If a robot arm overruns, this pin must stop it and then be thrown away. Measure from the face of the iron wall that holds it. The wall has a through thread, M14 × 1.5, 19 mm long.

Over the pin goes a polyurethane sleeve, 20 mm across and 30 mm long. The sleeve has a 10 mm bore closed at 27.5 mm, an 11 mm groove from 9.8 to 13 mm, and a 14.5 mm mouth 3.5 mm deep. It must push on by hand and stay on.

The arm strikes the sleeve with its force centred about 20 mm out. The pin must bear 5 kN there unbent, which is the drive's full torque. It must fold before 16 kN, where the gears suffer. Fitters change it with a spanner. Six per robot, 1,200 a year.

The pin has to be strong up to one load and give way before another, so the stem's diameter is the main choice. I turn it from quenched and tempered 42CrMo4 bar, with a yield point near 900 MPa.

The stem is 10 mm. Its full section starts 3.5 mm from the wall, so the lever is 16.5 mm. At 5 kN the stress is 5,000 × 16.5/98 = 840 MPa, just under yield. The section goes fully plastic near 900 × 10³/6/16.5 = 9.1 kN, well below 16 kN.

A 1.5 mm radius eases the step to the M14 thread, which is thicker than the stem, so the stem bends first. The thread is 18 mm long inside the wall, and its 2 mm run-out stands outside and seats the pin.

An 11 mm barb at 10 mm snaps into the sleeve's groove. Two flats, 8 mm apart at the tip, take the spanner. The pin is blackened.

CAD program (FreeCAD, mm):

```python
"""Stop pin."""

from math import sqrt

import FreeCAD as App
import Part
from FreeCAD import Vector

LEAD_IN = 0.5
STOP_D, STOP_L, STOP_ROOT_R, STOP_BARB, STOP_BARB_Z, STOP_FLATS, STOP_FLAT_L = 10, 27, 1.5, 0.5, 10, 8, 5
STOP_THREAD = 14
STOP_THREAD_L = 18
STOP_RUN_OUT = 2


def spin(section):
    """Revolves a half section (radius, z) about the z axis."""
    return Part.Face(section).revolve(Vector(0, 0, 0), Vector(0, 0, 1), 360)


def spanner_flats(shape, across, z0, z1):
    return shape.cut([Part.makeBox(across, across, z1 - z0, Vector(-across / 2, y, z0))
                      for y in (across / 2, -across * 3 / 2)])


def stop_pin_section():
    r, barb, thread = STOP_D / 2, STOP_D / 2 + STOP_BARB, STOP_THREAD / 2
    upper = [(0, STOP_L), (r - LEAD_IN, STOP_L), (r, STOP_L - LEAD_IN), (r, STOP_BARB_Z + 3), (barb, STOP_BARB_Z + 1), (barb, STOP_BARB_Z), (r, STOP_BARB_Z),
             (r, STOP_RUN_OUT + STOP_ROOT_R)]
    lower = [(r + STOP_ROOT_R, STOP_RUN_OUT), (thread, STOP_RUN_OUT), (thread, 1 - STOP_THREAD_L), (thread - 1, -STOP_THREAD_L), (0, -STOP_THREAD_L),
             (0, STOP_L)]
    upper = [Vector(x, 0, z) for x, z in upper]
    lower = [Vector(x, 0, z) for x, z in lower]
    inset = STOP_ROOT_R * (1 - 1 / sqrt(2))
    root = Part.Arc(upper[-1], Vector(r + inset, 0, STOP_RUN_OUT + inset), lower[0]).toShape()
    return Part.Wire(Part.makePolygon(upper).Edges + [root] + Part.makePolygon(lower).Edges)


pin = spin(stop_pin_section())
pin = spanner_flats(pin, STOP_FLATS, STOP_L - STOP_FLAT_L, STOP_L)

result = pin
Part.show(result)
```
